In the gear cartridge of a motorised hand, a brake's output hub has to drive three planet gears. This shaft with its gear joins them. Positions run along the axis from the hub's free end.

- 0 to 9.8 mm: the hub, with a hexagonal hole 3.4 mm across flats.
- 9.8 to 12.3 mm: a ball bearing, bore 4 mm, inner ring 5.2 mm outside. It is already in its housing, and the shaft is pushed through it from the planets' side. The housing can float 0.2 mm from here toward the carrier, and takes bearing and shaft along.
- 13.5 to 17.7 mm: the planets, 15 teeth of module 0.4, on centres 6 mm from the axis.
- 18 mm: the planets' carrier, which must not be touched.

The torque is 0.3 N m, in both directions and also standing, at up to about 400 rpm. The cartridge is greased and closed. We make 30 a year.

A 6 mm centre distance at module 0.4 leaves 15 teeth for the sun. Three planets share 0.3 N m at 3 mm radius, 33 N each. Each small tooth meets a planet more than twice in every turn, so I take 16MnCr5, hobbed and case-hardened.

Because the shaft enters the bearing from the planets' side, every step gets smaller toward the hub. The hexagon is milled to 3.36 mm across flats. It slips into the hub with room for retaining compound, and its corners, 3.9 mm across, pass the bearing's bore. In torsion it sees only about 40 MPa.

The bearing's seat is ground to 4.008 mm after hardening, for a tight inner ring. Next to it a 4.9 mm collar, 1 mm long, stops the ring. It stays under the ring's 5.2 mm outside and just under the teeth's 5.0 mm root, so the hob can run out over it.

The teeth are 4.3 mm long, from 13.3 to 17.6 mm, with 0.4 mm left to the carrier. Teeth of 4.5 mm would cover the planets at both ends, but leave only 0.2 mm; the housing's end float would use up all of that, and the shaft could rub on the carrier. With 4.3 mm, 0.2 mm stays free at the end of the float, and the planets still mesh over at least 4.1 of their 4.2 mm.

CAD program (CadQuery, mm):

```python
"""Sun gear."""

import math
import cadquery as cq

EDGE = 0.15
M5 = 0.008
PLANET_M = 0.4
SUN_TEETH = 15
BACKLASH = 0.08


def toward(start, length, angle):
    return start[0] + length * math.cos(math.radians(angle)), start[1] + length * math.sin(math.radians(angle))


def length(steps):
    return sum(step[1] for step in steps)


BEARINGS = {"683": (3, 7, 3, 4.3), "618/4": (4, 9, 2.5, 5.2), "618/6": (6, 13, 3.5, 8)}  # bore, outside, width, inner ring
BACKLOCK_RACE = BEARINGS["618/4"][2]
OUTPUT_HEX = 3.4
HEX_PLAY = 0.04
DOG_H = 9.6
OUTPUT = [(13.4, DOG_H - 0.1), (5.2, 0.3)]
SUN_GEAR = [(4 + M5, length(OUTPUT)), (4 + M5, BACKLOCK_RACE), (4.9, 1), (PLANET_M * (SUN_TEETH + 2), 4.3)]  # the teeth end 0.4 before the carrier, as the housing floats 0.2 toward it


def tooth_outline(module, teeth, shift=0.0, addendum=1.0, dedendum=1.25, backlash=BACKLASH):
    """For each involute tooth its two flanks as points, with the first tooth on +X."""
    pitch = module * teeth / 2
    base, root, tip = pitch * math.cos(math.radians(20)), pitch + module * (shift - dedendum), pitch + module * (shift + addendum)
    involute = lambda r: math.sqrt(max(r / base, 1) ** 2 - 1) - math.acos(min(base / r, 1))
    half = module * (math.pi / 2 + 2 * shift * math.tan(math.radians(20)) - backlash) / (2 * pitch) + involute(pitch)
    side = [(r, math.degrees(half - involute(r))) for r in (root + (tip - root) * k / 5 for k in range(6))]
    return [[[toward((0, 0), r, 360 * k / teeth + way * a) for r, a in side[::-way]] for way in (-1, 1)] for k in range(teeth)]


def gaps(z, height, module, teeth):
    """What the hob takes out of a blank."""
    flanks = [side for tooth in tooth_outline(module, teeth) for side in tooth]
    outline = cq.Workplane("XY", origin=(0, 0, z)).circle(module * (teeth / 2 + 2))
    for side, following in zip(flanks, flanks[1:] + flanks[:1]):
        outline = outline.spline(side).lineTo(*following[0])
    return outline.close().extrude(height)


def hex_flats(flats, height):
    """What the mill takes off a shaft to leave a hexagon that slips into a broached hole."""
    corners = (flats - HEX_PLAY) / math.cos(math.radians(30))
    return cq.Workplane("XY").circle(flats).polygon(6, corners).extrude(height)


shaft_r, collar_r, tip_r = (SUN_GEAR[k][0] / 2 for k in (0, 2, 3))
collar_z, teeth_z, top = (length(SUN_GEAR[:k]) for k in (2, 3, 4))

blank = (
    cq.Workplane("XZ")
    .polyline([
        (0, 0),
        (shaft_r - EDGE, 0),
        (shaft_r, EDGE),
        (shaft_r, collar_z),
        (collar_r - EDGE, collar_z),
        (collar_r, collar_z + EDGE),
        (collar_r, teeth_z),
        (tip_r - EDGE, teeth_z),
        (tip_r, teeth_z + EDGE),
        (tip_r, top - EDGE),
        (tip_r - EDGE, top),
        (0, top),
    ])
    .close()
    .revolve(360, (0, 0), (0, 1))
)

sun = (
    blank
    .cut(hex_flats(OUTPUT_HEX, SUN_GEAR[0][1]))
    .cut(gaps(teeth_z, SUN_GEAR[3][1], PLANET_M, SUN_TEETH))
)

result = sun
```
